A 150 mm drive wheel throws dust and scraps at the slide rods and electrics inside a vehicle's hull. We need a shield between them, riding on the wheel's carrier, which moves 10 mm up and down. 120 a year.

Take the carrier's outer face and the axle as datum. The tyre runs from 6 to 46 mm out. The hub's boss, 36 mm in diameter, passes through to the carrier; the rest of the hub starts at 6 mm. Two M4 threads are at 32 mm before and behind the axle, 10 mm below it. The hull's side wall is 64.5 mm out. Once the wheel is on, a flat cover closes the arch, 66 mm out. The hull's floor lies just below the axle, its underside 5 mm down; its opening for the wheel is 168 mm wide too and starts 1.5 mm inward of the carrier's outer face.

The shield goes on from outside before the wheel, through an arch 168 mm wide whose top is 85 mm above the axle. It carries no load but its own weight and the dirt, in a dry warehouse. The wheel must still come off sideways.

The shield is a half drum, open to the outside, so the wheel comes off without touching it. Its outer radius is 81 mm: it passes the 168 mm arch with 3 mm to spare on each side, and its 2 mm wall stays 4 mm off the tyre. It is 62 mm deep: 2.5 mm short of the side wall, so that it can rise behind it, and 4 mm short of the arch's cover, so little gets around the rim. The sides run down through the floor's opening to 26 mm below the axle; with the carrier 10 mm up, they still end 11 mm under the floor.

The inner wall is also 2 mm thick. With a 2.2 mm button head on it, 1.8 mm remain to the turning hub. A 40 mm hole clears the boss by 2 mm all round.

With no load to carry, it can be plastic, and 120 a year don't pay for a mould. It is printed in PETG, standing on its inner wall. The drum then rises straight from the bed and needs no supports.

CAD program (build123d, mm):

```python
"""Wheel guard. It rides on the carrier and keeps what the tyre lifts off the rods and out of the hull.

z runs outward along the axle from the carrier's outer face; y, here called REAR, points up.
"""

from build123d import *

THICK = 6.35
CLEAR = {3: 3.4, 4: 4.5, 6: 6.6, 8: 9}  # clearance holes, ISO 273
GUARD_R = 81
GUARD_T = 2
GUARD_W = 62
GUARD_SKIRT = 26
GUARD_HOLE = 40
GUARD_SCREWS = [(y, -10) for y in (-32, 32)]
REAR = (0, 1, 0)
CUT = Mode.SUBTRACT


def drill(places, diameter):
    """Through holes along z in the part being built."""
    with BuildSketch() as holes:
        with Locations(*places):
            Circle(diameter / 2)
    extrude(holes.sketch, amount=THICK + 1, mode=CUT)


with BuildPart() as guard:
    for inset, mode in ((0, Mode.ADD), (GUARD_T, CUT)):
        with BuildSketch(Plane.XY.offset(inset)):
            Circle(GUARD_R - inset)
            Rectangle(2 * (GUARD_R - inset), GUARD_R, align=(Align.CENTER, Align.MAX))
        extrude(amount=GUARD_W, mode=mode)
    split(bisect_by=Plane((0, -GUARD_SKIRT, 0), z_dir=REAR))
    drill([(0, 0)], GUARD_HOLE)
    drill(GUARD_SCREWS, CLEAR[4])

result = guard.part
```
